Two status LEDs sit on a board inside a robot's domed shell, and their light has to show as two small dots on the outside. Take the board's upper face as zero height. The LEDs are about 1 mm tall. The shell has two 1.5 mm holes, 5.4 mm apart from centre to centre, one over each LED. There its inner face is 8.8 mm above the board and its outer skin 10.9 mm, and it slopes by about 15° across the line of the holes. The shell is fitted out upside down, by hand, before the board goes in. Fingers wipe over the dots, so nothing may stand proud or fall through. Nothing else loads the piece. 50,000 a year, for use at -10 to 60 °C.

The light must cross 7 to 8 mm of air and then a 2 mm wall. One clear polycarbonate moulding does both, and a single piece is easier to place by hand than two loose pins.

A bar 8.1 x 2.5 mm hangs from the shell's inner face and ends 1.4 mm above the board, which clears the LEDs. Its top follows the slope of the shell, so it seats flat for glue and can't be pushed out through the holes. Two pins stand on it, 1.2 and 1.7 mm thick, and fill holes of 1.5 and 2 mm with 0.15 mm of room all round. Their ends are cut to the skin's slope and finish flush.

With two equal 1.2 mm pins on a 2.1 mm wide bar, the piece would also go in turned end for end. Its top would then slope against the shell's, so it would sit about 0.6 mm low: the dots would be sunk, and the foot only 0.8 mm above the board, where it would meet the 1 mm LEDs. So the pin at x = +2.7 mm is 1.7 mm thick. It can't enter a 1.5 mm hole, and the piece fits one way only. The shell's designer is asked to open the hole at x = +2.7 mm from 1.5 to 2 mm; until then the piece doesn't go in at all. The bar is 2.5 mm wide to cover the larger hole. The price is that one dot is larger than the other.

The bar tapers by 0.6° toward the board, so it leaves the mould's core. The cost of one common bar is that some light from each LED also reaches the other dot.

CAD program (CadQuery, mm):

```python
"""Status light guide, placed as in the robot: z = 0 is the floor it stands on, and the board's upper face lies at z = 37.2."""

import math
import cadquery as cq

BODY_R = 75
BELLY = 17  # underside of the robot's body above the floor
WALL = 2
SEAM = 24.3  # lower edge of the domed shell
FLANK_LEAN = 4
DOME_ARCS = [(23.5, 62), (55, 76), (300, 79), (12, 90)]  # from the seam up: radius, and the slope of the normal at its end
DRAFT = 0.6
STATUS_X = 2.7
STATUS_Y = 50
GUIDE_PIN_D = 1.2
GUIDE_THICK_PIN_D = 1.7  # too thick for the other pin's 1.5 hole, so the guide fits one way only; its own hole must be opened from 1.5 to 2
BOARD_T = 1.2
KEY_Z = 36


def dome_points(inset):
    """Ends and middles of the dome's arcs, from the seam to the flat top, at this depth under the skin."""
    lean = math.radians(FLANK_LEAN)
    r, z = BODY_R - (SEAM - BELLY) * math.tan(lean) - inset * math.cos(lean), SEAM - inset * math.sin(lean)
    points = [(r, z)]
    for radius, end in DOME_ARCS:
        for slope in ((lean + math.radians(end)) / 2, math.radians(end)):
            points.append((r + (radius - inset) * (math.cos(slope) - math.cos(lean)), z + (radius - inset) * (math.sin(slope) - math.sin(lean))))
        (r, z), lean = points[-1], math.radians(end)
    return points


TOP = dome_points(0)[-1][1]


def dome(inset):
    """The whole body at this depth under its skin, from below the belly up."""
    points, foot = dome_points(inset), BELLY - 2
    flank = (points[0][0] + (points[0][1] - foot) * math.tan(math.radians(FLANK_LEAN)), foot)
    section = cq.Workplane("XZ").moveTo(0, foot).lineTo(*flank).lineTo(*points[0])
    for k in range(0, len(points) - 1, 2):
        section = section.threePointArc(points[k + 1], points[k + 2])
    return section.lineTo(0, points[-1][1]).close().revolve(360, (0, 0, 0), (0, 1, 0))


plan = cq.Sketch().rect(2 * STATUS_X + 2.8, 2.6).vertices().fillet(0.5).reset()

guide = (
    cq.Workplane(cq.Plane((0, STATUS_Y, TOP), (1, 0, 0), (0, 0, -1)))
    .placeSketch(plan)
    .extrude(TOP - (KEY_Z + BOARD_T + 1.4), taper=DRAFT)
    .intersect(dome(WALL))
)

pins = (
    cq.Workplane("XY", origin=(0, STATUS_Y, 44))
    .moveTo(-STATUS_X, 0)
    .circle(GUIDE_PIN_D / 2)
    .moveTo(STATUS_X, 0)
    .circle(GUIDE_THICK_PIN_D / 2)
    .extrude(6)
    .intersect(dome(0))
)

result = guide.union(pins)
```
